A 132 g ducted four-rotor drone is built up on this part. Datum: floor, midway between the rotors; x left, y aft, z up, in mm.
- Motors: axes (±51,±37), bases 15.7 across on z 8, three M1.6 screws on a 9.5 circle; three 1.1 wires each lead to the body.
- Lamp lens under each motor: held by the motor's screws, and by 2.6 pockets, 4 from the axis, pressed 2 mm onto two pegs; two 0.4 wires go the motor wires' way.
- Duct frame above: seam z 19.5, bores 66, 2 mm dowels (±19.4,−53.5), (±17.7,50.1), screws (±27,0), (±63,0), (±85,±25.9), (±51,±72.8).
- Flight board: dampers (±10.6,−16.5), (±10.6,37.5), underside z 22.8.
- Camera trunnions: 4 mm, y −54, z 29.
- Servo: 16 × 8.2, centre y −32.1, z 29.
- Top cover screws: (±11.6,−23.3), (±8,47.5).
- Belly screws: (±19.4,53.5), (±17.7,−50.1).
- Video board below: (±12.1,−38.6), (±12.1,−18), z 11.5.
- Battery: 30.4 wide, top z 18.3; its blade plug is 9.6 across the grooves, at y −7.8.
- Thrust 0.56 N a rotor; 1 m falls.
- 100,000 a year, avoiding side-moving tooling.

So many seats in one piece, 100,000 times a year, call for injection moulding. ABS takes falls and thread-forming screws. I shape everything to leave the mould straight up or down. Two spots need care. In each motor seat, the pockets behind the two keys for the base's scallops widen upward by 1°. If they narrowed by as much, which is 0.03 mm a side over their 1.5 mm, they would grip the core. And where the struts run on under the ring and the webs, below z 14.5, the mould's lower half forms their flanks, so there they narrow downward by 1°. If they widened downward as the rest of the strut does, which is up to 0.03 mm a side over 1.5 mm, they would grip that half. The change of draft leaves a step of up to 0.09 mm a side on each strut, just inside the ring.

Each motor sits in a cup on three struts, 120° apart, which climb from the low seat to the ring. Two are 3.4 mm wide and cored from below. The third is an open channel 2.8 mm wide: two 1.1 mm wires lie abreast over the third, and ribs 2.1 mm apart pinch them. From there the wires run through webs that are open at the top until the duct frame closes them.

The deck is 1 mm thick. Its underside at z 18.5 clears the battery by 0.2 mm, and windows lighten it. The trunnion saddles and the servo's cradle are open upward, so head and servo drop in and no side core is needed. Posts for the flight board and towers for the top cover's screws rise from the same deck, and the video board's bosses hang below it.

The part in CadQuery (millimetres):

```python
"""Lower frame."""

import math
import cadquery as cq

WALL = 1
DRAFT = 1
LEAD_IN = 0.3
ROTOR_X, ROTOR_Y = 51, 37
CHANNEL_BEARING = 42
ROTORS = {
    "front left": ((ROTOR_X, -ROTOR_Y), 180 - CHANNEL_BEARING, -100),
    "rear left": ((ROTOR_X, ROTOR_Y), 180 + CHANNEL_BEARING, 13),
    "rear right": ((-ROTOR_X, ROTOR_Y), -CHANNEL_BEARING, 137),
    "front right": ((-ROTOR_X, -ROTOR_Y), CHANNEL_BEARING, 57),
}
DUCTS = [at for at, _, _ in ROTORS.values()]
SEATS = [cq.Location((x, y, 0), (0, 0, 1), bearing) for (x, y), bearing, _ in ROTORS.values()]
BORE_R = 33
RING_Z = 14.5
SEAM_Z = 19.5
WEB_ROOT = (15.6, 58)
WEB_FOOT = [(15.8, 54.6), (28.1, 61.6)]  # the webs' nose and tail edges: corners at the fuselage and on the ring
WEB_END = 67  # of the web between a pair of ducts
RING_SCREWS, RING_SCREW_R = (-18, 90), 35.8  # bearings in the rear left duct, and radius, of the screws that lock the ring to the duct frame
RING_EAR_Z, RING_EAR_T, RING_EAR_W = 15.7, 1.2, 3.8  # their ears on the lower ring
SEAT_R, SEAT_Z, SEAT_TOP, MOTOR_Z = 9.5, 3, 12, 8
STRUT_LOW, STRUT_HIGH = (3.6, 13), (8.6, 17)  # underside and top: z at the seat, z at the ring
STRUT_W, CHANNEL_W = 3.4, 2.8
STRUT_ROOT, STRUT_GUSSET = (6.6, 2.2), 1.5  # the outer struts flare into the seat (width, length), and run up the ring
PINCH = 2.1
LENS_POCKET_R, LENS_POCKET_D, LENS_PRESS, LENS_GRIP = 4, 2.6, 0.08, 2  # two of the lens's pockets are pressed on pegs under the seat
BASE_D = 15.7
SCALLOPS, SCALLOP_R, SCALLOP_D, KEY_H = (120, 240), 8.45, 6, 1.5  # in the base's rim; keys of the seat stand in them
MOTOR_PCD = 9.5
MOTOR_SCREW = 1.6
NOSE_Y = -66
BUTTON_STOP = (0, -8.6)  # post under the flight board that takes a hard press
SHELL_SCREW, SMALL_SCREW = 1.7, 1.4
PILOT, BOSS = 0.8, 2.2  # as parts of the thread's diameter
COVER_POSTS = [(s * x, y, z) for x, y, z in ((11.6, -23.3, 34), (8, 47.5, 24)) for s in (1, -1)]
TOWER_D, TOWER_BORE = 5.6, 3.6
WEB_SCREWS = [(s * x, 0) for x in (27, 63) for s in (1, -1)]
BELLY_SCREWS = [(s * x, y) for x, y in ((19.4, 53.5), (17.7, -50.1)) for s in (1, -1)]
DOWELS, DOWEL_D = [(x, -y) for x, y in BELLY_SCREWS], 2  # locate the duct frame on the lower frame
BAY_X = 15.5
DECK_FRONT = -43.6
DECK_HOLES = [(0, -14.4, 13.4, 8.5), (0.4, -20.5, 6.2, 5), (0.2, DECK_FRONT, 6.8, 4)]  # pass blade plug, video plug and flex: place and size
DECK_WINDOWS = [(0, 4.5, 25, 17), (0, 25.5, 25, 15), (0, 45, 8, 16), (9.6, -31.5, 7, 8), (-10.4, -31.5, 7, 8)]  # lighten the deck
PACK_REAR = 64
BULKHEAD_Y = -7.8
BULKHEAD_T = 0.9
BULKHEAD_GAP = 9.8
PIVOT_Y, PIVOT_Z = -54, 29
TRUNNION_D = 4
PRONG_Y = -58.4  # front of the lower frame, beside the camera
CHIN_Y, CHIN_SLOPE = -51, 21  # from here its underside rises toward the nose
FORK_IN, FORK_OUT = 9.9, 10.9  # faces of the walls that carry the trunnions
FLEX_WALL_Y, FLEX_WALL_Z = DECK_FRONT + 2, 24.5  # face and top of the wall to which the flex is taped
GEAR_MODULE = 0.8
SECTOR_TEETH = 25
PINION_TEETH = 20
GEAR_X = 11.3
GEAR_W = 2
SERVO_Y = PIVOT_Y + GEAR_MODULE * (SECTOR_TEETH + PINION_TEETH) / 2
SERVO_L = 16
SERVO_W = 8.2
SERVO_EAR_X = 4.5
SERVO_MID = SERVO_Y + (SERVO_L - SERVO_W) / 2
BRACKET_Z = PIVOT_Z + SERVO_W / 2
BRACKET_SCREWS = [(-5, SERVO_MID + s * 9.8) for s in (1, -1)]
FLIGHT, FLIGHT_Y, FLIGHT_Z = (29.6, 61, 1), 10.5, 22.8
DAMPERS = [(sx * 10.6, sy * 27) for sx in (1, -1) for sy in (1, -1)]
DAMPER_BORE = 3
DAMPER_LIP = 1
VIDEO, VIDEO_Y, VIDEO_Z = (29.6, 26, 0.8), -28.3, 10.7  # it hangs under the deck, sockets downward
VIDEO_SCREWS = [(12.1, -10.3), (-12.1, 10.3)]
VIDEO_PEGS = [(-x, y) for x, y in VIDEO_SCREWS]
PEG_D = 1.4


def polar(radius, degrees, at=(0, 0)):
    return at[0] + radius * math.cos(math.radians(degrees)), at[1] + radius * math.sin(math.radians(degrees))


def facing(bearing):
    """The ducts' centres, looking along bearing in the rear left duct and along its mirror images in the others."""
    dx, dy = polar(1, bearing)
    return [cq.Location((x, y, 0), (0, 0, 1), math.degrees(math.atan2(dy * y / ROTOR_Y, dx * x / ROTOR_X))) for x, y in DUCTS]


def both_sides(half):
    """An outline from its half on +x."""
    return [*half, *((-x, y) for x, y in reversed(half))]


def oblong(x0, x1, y0, y1):
    return [(x0, y0), (x1, y0), (x1, y1), (x0, y1)]


def inset(points, d):
    """A counterclockwise outline with its edges moved inward by d and its corners kept sharp."""
    corners = []
    for i, (x, y) in enumerate(points):
        (x0, y0), (x1, y1) = points[i - 1], points[(i + 1) % len(points)]
        a, b = math.atan2(y - y0, x - x0), math.atan2(y1 - y, x1 - x)
        corners.append(polar(d / math.cos((b - a) / 2), math.degrees((a + b) / 2) + 90, (x, y)))
    return corners


def prism(points, z0, z1, lean=DRAFT):
    """The outline at z0, drawn to z1 and narrowing on the way."""
    base = [(x, y, z0) for x, y in points]
    end = [(x, y, z1) for x, y in inset(points, abs(z1 - z0) * math.tan(math.radians(lean)))]
    flanks = [[base[i - 1], base[i], end[i], end[i - 1]] for i in range(len(base))]
    faces = [cq.Face.makeFromWires(cq.Wire.makePolygon(corners, close=True)) for corners in (base, end, *flanks)]
    return cq.Workplane(obj=cq.Solid.makeSolid(cq.Shell.makeShell(faces)))


def pin(at, d, z0, z1, lean=DRAFT):
    """A boss or a cored hole, d across at z0 and narrowing toward z1."""
    foot, along, high = cq.Vector(at[0], at[1], z0), cq.Vector(0, 0, z1 - z0), abs(z1 - z0)
    if lean:
        solid = cq.Solid.makeCone(d / 2, d / 2 - high * math.tan(math.radians(lean)), high, foot, along)
    else:
        solid = cq.Solid.makeCylinder(d / 2, high, foot, along)
    return cq.Workplane(obj=solid)


def bore(at, d, z0, z1, lean=0):
    """A cored hole with a lead-in at its mouth, z0."""
    return pin(at, d, z0, z1, lean).union(pin(at, d + 2 * LEAD_IN, z0, z0 + math.copysign(LEAD_IN + 0.1, z1 - z0), 45))


def turned(profile, arc=360, start=0):
    """A profile of (r, z) turned about z."""
    return cq.Workplane("XZ").polyline(profile).close().revolve(arc, (0, 0, 0), (0, 1, 0)).rotate((0, 0, 0), (0, 0, 1), start)


def across(points, x0, x1):
    """A side view in (y, z), drawn from x0 to x1."""
    return cq.Workplane("YZ", origin=(x0, 0, 0)).polyline(points).close().extrude(x1 - x0)


RING_EARS = [place for bearing in RING_SCREWS for place in facing(bearing)]


def web_foot_plan():
    """The outline of the webs, and of the fuselage between them."""
    quarter = [*WEB_FOOT, (WEB_END - 0.9, 14)]
    return both_sides([*((x, -y) for x, y in quarter), *reversed(quarter), (WEB_FOOT[0][0] - 2, WEB_ROOT[1] - 0.1)])


def strut_level(ends, r):
    """The height of a strut's underside or top at radius r."""
    return ends[0] + (ends[1] - ends[0]) * (r - SEAT_R) / (BORE_R - SEAT_R)


def strut_bar(width, r0, r1, low, high, lean):
    """A bar along +x between the struts' underside and top, raised by low and high; lean is the draft of its flanks."""
    profile = [(r0, strut_level(STRUT_LOW, r0) + low), (r1, strut_level(STRUT_LOW, r1) + low), (r1, strut_level(STRUT_HIGH, r1) + high), (r0, strut_level(STRUT_HIGH, r0) + high)]
    flank = lambda z: width / 2 - lean * math.tan(math.radians(DRAFT)) * (z - SEAT_TOP)
    bar = cq.Workplane("XZ").polyline(profile).close().extrude(5, both=True)
    return bar.intersect(across(both_sides([(flank(0), 0), (flank(25), 25)]), 0, 45))


def wire_channel():
    """The open groove in the inner strut, with its notches in seat and ring."""
    groove = strut_bar(CHANNEL_W, SEAT_R - WALL - 0.6, BORE_R + 4.2, WALL, 8, -1)
    for r in (21, 30):  # ribs that pinch the wires, and keep them out of the propeller
        for s in (1, -1):
            groove = groove.cut(pin((r, s * (PINCH / 2 + 0.6)), 1.2, strut_level(STRUT_LOW, r), 30, 0.5))
    return groove


def motor_seat():
    """A seat with its three struts; the one with the wire channel points along +x."""
    lean = math.tan(math.radians(DRAFT))
    inner, floor = SEAT_R - WALL, MOTOR_Z - WALL
    (root_w, root_l), top = STRUT_ROOT, STRUT_HIGH[1]
    flare = [(inner, -root_w / 2), (SEAT_R + root_l, -STRUT_W / 2), (SEAT_R + root_l, STRUT_W / 2), (inner, root_w / 2)]
    gusset = turned([(BORE_R - STRUT_GUSSET, top - 1), (BORE_R + WALL / 2, top - 1), (BORE_R + WALL / 2, SEAM_Z - 0.1), (BORE_R + 0.1, SEAM_Z - 0.1)], 20, -10)
    below_ring = prism(oblong(0, 45, -5, 5), RING_Z, SEAT_Z, 0)  # under ring and webs the mould's lower half forms the struts' flanks, which narrow downward there

    # centre and clock the motor's base
    keys = cq.Workplane()
    for bearing in SCALLOPS:
        key = pin(polar(SCALLOP_R, bearing), SCALLOP_D - 0.2, MOTOR_Z, MOTOR_Z + KEY_H, 10)
        keys = keys.union(key.cut(pin(polar(SCALLOP_R, bearing), SCALLOP_D - 2.6, MOTOR_Z, MOTOR_Z + KEY_H, -DRAFT)))  # widens upward, to leave the core
    for bearing in (45, -45):
        keys = keys.union(prism(oblong(BASE_D / 2 + 0.1, SEAT_R, -0.7, 0.7), MOTOR_Z, MOTOR_Z + KEY_H, 10).rotate((0, 0, 0), (0, 0, 1), bearing))
    keys = keys.intersect(pin((0, 0), 2 * SEAT_R - WALL, MOTOR_Z, SEAT_TOP, 0))

    outer_strut = (
        strut_bar(STRUT_W, SEAT_R - 0.9, BORE_R + 0.8, 0, 0, 1)
        .union(strut_bar(STRUT_W, BORE_R - 0.5, BORE_R + 0.8, 0, 0, -1).intersect(below_ring))
        .union(strut_bar(root_w + 1, inner, SEAT_R + root_l, 0, 0, 1).intersect(prism(flare, SEAT_Z, SEAT_TOP)))
        .union(strut_bar(STRUT_W, BORE_R - 2, BORE_R + 0.9, 2, 4, 1).intersect(gusset))
        .cut(strut_bar(STRUT_W - 2, SEAT_R + 0.6, BORE_R - 0.6, -1, -WALL, 1))  # cored from below
    )

    seat = turned([(inner - 0.1, SEAT_Z), (SEAT_R - 0.4, SEAT_Z), (SEAT_R + 0.1, STRUT_LOW[0]), (SEAT_R - 0.05, SEAT_TOP), (inner + LEAD_IN, SEAT_TOP), (inner, SEAT_TOP - LEAD_IN), (inner - 4 * lean, MOTOR_Z), (1.6, MOTOR_Z), (1.6, floor), (inner - 0.1 - 4 * lean, floor)], start=60)
    seat = seat.union(strut_bar(CHANNEL_W + 2, SEAT_R - 0.9, BORE_R + 3.2, 0, 0, 1))
    seat = seat.union(strut_bar(CHANNEL_W + 2, BORE_R - 0.5, BORE_R + 3.2, 0, 0, -1).intersect(below_ring))
    for bearing in (120, 240):
        seat = seat.union(outer_strut.rotate((0, 0, 0), (0, 0, 1), bearing))
    for bearing in (60, 180, 300):
        seat = seat.cut(pin(polar(MOTOR_PCD / 2, bearing), MOTOR_SCREW + 0.2, floor, MOTOR_Z, 0))
    seat = seat.cut(prism(oblong(0, inner - 0.3, -0.7, 0.7), floor, MOTOR_Z, 0))  # the lamp's leads drop through here
    seat = seat.union(keys)

    # only the corners of these pegs are crushed, so that the lens isn't split
    pegs = (
        cq.Workplane("XY", origin=(0, 0, floor))
        .pushPoints([polar(LENS_POCKET_R, bearing) for bearing in (120, 240)])
        .polygon(6, LENS_POCKET_D + LENS_PRESS)
        .extrude(-LENS_GRIP)
    )
    return seat.union(pegs)


def ring_ear():
    """An ear on the lower ring at +x, and the flat above it that the mould's core leaves."""
    inside, half, top = BORE_R + WALL / 2, RING_EAR_W / 2, RING_EAR_Z + RING_EAR_T
    return (
        prism(oblong(inside, RING_SCREW_R, -half, half), RING_EAR_Z, top, 0)
        .union(pin((RING_SCREW_R, 0), RING_EAR_W, RING_EAR_Z, top, 0))
        .cut(pin((RING_SCREW_R, 0), SMALL_SCREW + 0.2, RING_EAR_Z, top, 0))
        .union(prism(oblong(inside, BORE_R + WALL + 0.07, -half, half), top, SEAM_Z, 0))
    )


def chin(wall=0):
    """What the prongs lose underneath, so that the top cover's cheeks hide them; with wall, their floors too."""
    rise = lambda y: RING_Z + wall + (CHIN_Y - y) * math.tan(math.radians(CHIN_SLOPE))
    side = [(CHIN_Y + 2, rise(CHIN_Y + 2)), (PRONG_Y - 2, rise(PRONG_Y - 2)), (PRONG_Y - 2, rise(CHIN_Y + 2))]
    return across(side, -20, 20).intersect(prism(oblong(-BAY_X - 0.8, BAY_X + 0.8, NOSE_Y, 0), RING_Z - 1, SEAM_Z))


def lower_frame_rooms():
    """The hollows that open upward: in the webs and their front roots, and in the prongs beside the camera."""
    wall_x, floor, lane = BAY_X + WALL, RING_Z + WALL, GEAR_X + GEAR_W + 0.5
    side = cq.Workplane()
    for plan in (oblong(wall_x, WEB_END - 2, -28, 28), oblong(FORK_OUT + 0.1, lane, PRONG_Y - 1, DECK_FRONT), oblong(lane + WALL, 22, BELLY_SCREWS[-1][1] + 2.1, DECK_FRONT)):
        side = side.union(prism(plan, SEAM_Z + 0.01, floor))
    for at in DUCTS[:2]:
        side = side.cut(pin(at, 2 * (BORE_R + WALL), SEAM_Z + 1, RING_Z, -DRAFT))
    side = side.cut(chin(WALL))
    return side.union(side.mirror("YZ"))


def trunnion_post(play=0):
    """Side view of a post that carries a trunnion; play widens it on both sides."""
    neck = TRUNNION_D / 2 + 0.1 + play
    return [(PIVOT_Y - neck - 1.6, SEAM_Z - 1), (PIVOT_Y + neck + 1.6, SEAM_Z - 1), (PIVOT_Y + neck, PIVOT_Z - 1), (PIVOT_Y - neck, PIVOT_Z - 1)]


def make_lower_frame():
    deck = SEAM_Z - WALL
    frame = prism(web_foot_plan(), SEAM_Z, RING_Z)
    frame = frame.union(prism(both_sides([(FORK_OUT + 0.8, PRONG_Y), (WEB_FOOT[0][0], -WEB_FOOT[0][1]), (BAY_X, 0)]), SEAM_Z, RING_Z))
    for at in DUCTS:
        frame = frame.union(pin(at, 2 * (BORE_R + WALL), SEAM_Z, RING_Z))
        frame = frame.cut(pin(at, 2 * BORE_R, SEAM_Z, RING_Z))
    seat, ear, channel = motor_seat().val(), ring_ear().val(), wire_channel().val()
    for place in SEATS:
        frame = frame.union(seat.moved(place))
    for place in RING_EARS:
        frame = frame.union(ear.moved(place))
    frame = frame.cut(lower_frame_rooms()).cut(chin())
    for place in SEATS:
        frame = frame.cut(channel.moved(place))
    frame = frame.cut(prism(oblong(-BAY_X, BAY_X, DECK_FRONT + WALL, PACK_REAR), RING_Z, deck))  # upper part of the bay
    frame = frame.cut(prism(oblong(-FORK_IN, FORK_IN, NOSE_Y, DECK_FRONT), SEAM_Z, RING_Z, -DRAFT))  # the camera swings here

    # upper half of the bulkhead, in whose gap the blade plug hangs
    frame = frame.union(prism(oblong(-BAY_X - 0.3, BAY_X + 0.3, BULKHEAD_Y - BULKHEAD_T / 2, BULKHEAD_Y + BULKHEAD_T / 2), RING_Z + 0.2, deck, -0.5))
    frame = frame.cut(prism(oblong(-BULKHEAD_GAP / 2 - 0.1, BULKHEAD_GAP / 2 + 0.1, BULKHEAD_Y - 2, BULKHEAD_Y + 2), RING_Z, deck))
    frame = frame.union(pin(BUTTON_STOP, 1.8, SEAM_Z, FLIGHT_Z - 0.4))

    # posts with saddles for the camera's trunnions
    middle = (FORK_IN + FORK_OUT) / 2
    for s in (1, -1):
        post = across(trunnion_post(), s * middle - 1, s * middle + 1)
        frame = frame.union(post.intersect(prism(oblong(s * middle - 0.55, s * middle + 0.55, NOSE_Y, 0), SEAM_Z, PIVOT_Z, 0.5)))
    frame = frame.cut(cq.Workplane("YZ", origin=(0, PIVOT_Y, PIVOT_Z)).circle(TRUNNION_D / 2 + 0.1).extrude(15, both=True))

    # cradle for the servo, and the wall for the camera's flex
    for x in (BRACKET_SCREWS[0][0], SERVO_EAR_X - 0.8):
        frame = frame.union(prism(oblong(x - 0.7, x + 0.7, SERVO_MID - SERVO_L / 2 - 1.4, SERVO_MID + SERVO_L / 2 + 1.4), SEAM_Z, PIVOT_Z))
    for at in BRACKET_SCREWS:
        frame = frame.union(pin(at, BOSS * SMALL_SCREW + 0.3, SEAM_Z, BRACKET_Z, 0.5))
        frame = frame.cut(bore(at, PILOT * SMALL_SCREW, BRACKET_Z, BRACKET_Z - 5))
    frame = frame.cut(prism(oblong(-9, 9, SERVO_MID - SERVO_L / 2 - 0.1, SERVO_MID + SERVO_L / 2 + 0.1), PIVOT_Z - SERVO_W / 2, BRACKET_Z, -0.5))
    frame = frame.union(prism(oblong(BRACKET_SCREWS[0][0], SERVO_EAR_X - 0.8, FLEX_WALL_Y, FLEX_WALL_Y + WALL + 0.1), SEAM_Z, FLEX_WALL_Z, 0.5))

    # bosses and pegs under the deck for the video board
    seat_z = VIDEO_Z + VIDEO[2]
    for pair in zip(VIDEO_SCREWS, VIDEO_PEGS):
        screw_at, peg_at = [(x, y + VIDEO_Y) for x, y in pair]
        frame = frame.union(pin(screw_at, BOSS * SMALL_SCREW, seat_z, deck, -0.5))
        frame = frame.union(pin(peg_at, PEG_D + 1, seat_z, deck, -0.5))
        frame = frame.union(pin(peg_at, PEG_D, seat_z, VIDEO_Z, 10))
        frame = frame.cut(bore(screw_at, PILOT * SMALL_SCREW, seat_z, deck))

    # posts for the flight board's dampers, towers for the top cover, pilot holes for the belly
    for x, y in DAMPERS:
        at, shoulder = (x, y + FLIGHT_Y), FLIGHT_Z - DAMPER_LIP
        frame = frame.union(pin(at, 4.4, SEAM_Z, shoulder))
        frame = frame.union(pin(at, DAMPER_BORE, shoulder, FLIGHT_Z + FLIGHT[2] + DAMPER_LIP, 0))
        frame = frame.cut(bore(at, PILOT * SMALL_SCREW, FLIGHT_Z + FLIGHT[2] + DAMPER_LIP, SEAM_Z))
    for x, y, z in COVER_POSTS:
        frame = frame.union(pin((x, y), TOWER_D + 0.3, SEAM_Z, z))
        frame = frame.cut(pin((x, y), TOWER_BORE + 0.3, deck, z - WALL))
        frame = frame.cut(pin((x, y), SHELL_SCREW + 0.2, z - WALL, z, 0))
    for at in BELLY_SCREWS:
        frame = frame.cut(bore(at, PILOT * SHELL_SCREW, RING_Z, SEAM_Z))
    for at in DOWELS:
        frame = frame.cut(pin(at, DOWEL_D + 0.2, SEAM_Z, RING_Z + WALL))
    for at in WEB_SCREWS:
        frame = frame.cut(pin(at, SHELL_SCREW + 0.2, RING_Z, SEAM_Z, 0))
    for x, y, width, length in DECK_HOLES + DECK_WINDOWS:
        frame = frame.cut(cq.Workplane("XY", origin=(x, y, RING_Z)).rect(width, length).extrude(SEAM_Z - RING_Z).edges("|Z").fillet(0.8))
    return frame


result = make_lower_frame()
```
